- Small lid where a signal lead leaves a motor's rear cover. It must seal against water jets and keep the lead from being pulled or twisted.
- Datum: the middle of the cover's sloping face, 24 mm wide and 16 long, tilted 30° to the motor's axis.
- Under the face is a hollow 21 mm wide. Its floor runs parallel to the motor's axis within 1°, 3.6 mm below the datum, measured square to the face.
- The lead, 5.2 mm thick, comes out square to the face. A hexagon ring crimped on it, 8 mm across flats, lies 1.2 to 3.7 below, in a round 9.5 mm seat drilled into that floor, two flats facing sideways.
- Rubber seal on the face: 1.4 mm thick, to be squeezed to 1.1, with a 7.4 mm collar round the lead.
- Pilot holes for 2.2 mm tapping screws, which go in with sealant, lie 8 mm either side.
- The mould opens in a straight line. Quantity: 60,000 a year.

Two screws must squeeze soft rubber by a set amount, so the lid needs hard stops. I mould it in PBT-GF30 with a 4.3 mm sleeve round each screw. The sleeves pass the seal and stand on the hollow's floor, cut to its slant, which holds the lid 1.1 mm off the face. On that slant the lid can slip up the slope by the 0.1 mm of play round the screws and sink by 0.06, which the seal bears. The driver's torque must stay below what strips the pilot holes.

The same sleeves stop twist. Each is drawn inward to a flat, and the two flats stand 8.1 mm apart, on either side of the 8 mm hexagon. The lid over the ring keeps it from being pulled out.

The plate is 1.6 mm thick, with 2.4 mm screw holes and a 7.4 mm hole for the collar. Its ends are bevelled by 30°: the lower one stands square to the motor's axis, and the upper one slopes down to the rear like a gable's other side. The mould parts at the plate's underside, and the sleeves taper to draw.

Water could pass the screws in their 2.4 mm holes and run down the sleeves into the hollow, behind the seal, so the sealant must close the holes under the screw heads.

The part in build123d (millimetres):

```python
"""Encoder cap. The front half of the turret's roof; z = 0 is the turret's slope. Two sleeves stand on the turret's floor, set the gasket's squeeze, and keep the lead's ring from turning."""

import math
from build123d import *

TAPPING_HOLE = 2.4
DRAFT = 1
TURRET_W, TURRET_FOOT, SLOPE, SLOPE_L = 24, 41.2, 30, 16
TURRET_SCREW_X = 8
TURRET_FLOOR = 42
FLOOR_DRAFT = 0.6
ENCODER_CAP_T, COLLAR_HOLE = 1.6, 7.4
GROMMET_T = 1.1
SLEEVE_D = 4.3
ENCODER_RING_AF = 8
RING_PLAY = 0.1
ON_BASE, UNDER_BASE = (Align.CENTER, Align.CENTER, Align.MIN), (Align.CENTER, Align.CENTER, Align.MAX)
SLOPE_PLANE = Plane((0, TURRET_FOOT, 0), x_dir=(-1, 0, 0), z_dir=(0, math.cos(math.radians(SLOPE)), -math.sin(math.radians(SLOPE))))
SLOPE_PLANE = SLOPE_PLANE.shift_origin(SLOPE_PLANE.from_local_coords((0, SLOPE_L / 2)))  # the middle of the turret's front slope


def at_height(sketch, z):
    return Pos(0, 0, z) * sketch


def cap_sleeves():
    """Round each screw, and drawn inward to a flat beside the lead's ring."""
    with BuildSketch() as sleeves:
        SlotCenterToCenter(2 * TURRET_SCREW_X, SLEEVE_D)
        Rectangle(ENCODER_RING_AF + RING_PLAY, 2 * SLEEVE_D, mode=Mode.SUBTRACT)
    return sleeves.sketch


set_back, top, bolt = GROMMET_T * math.tan(math.radians(SLOPE)), GROMMET_T + ENCODER_CAP_T, TAPPING_HOLE / 2
floor = Plane(SLOPE_PLANE.location.inverse() * Location((0, TURRET_FLOOR, 0), (-90 - FLOOR_DRAFT, 0, 0)))
with BuildPart() as cap:
    for z, width, length in ((GROMMET_T, TURRET_W, SLOPE_L - 2 * set_back), (top, TURRET_W - 0.2, SLOPE_L - 2 * set_back * top / GROMMET_T)):
        with BuildSketch(Plane.XY.offset(z)):
            RectangleRounded(width, length, 0.6)
    loft(ruled=True)
    extrude(at_height(cap_sleeves(), GROMMET_T), amount=-7, taper=DRAFT * 0.6)
    with Locations([(side * TURRET_SCREW_X, 0, GROMMET_T) for side in (-1, 1)]):
        Cone(bolt + 0.07, bolt, 7, align=UNDER_BASE, mode=Mode.SUBTRACT)
        Cylinder(bolt, ENCODER_CAP_T, align=ON_BASE, mode=Mode.SUBTRACT)
    split(bisect_by=floor, keep=Keep.TOP)
    Hole(COLLAR_HOLE / 2)

result = cap.part
```
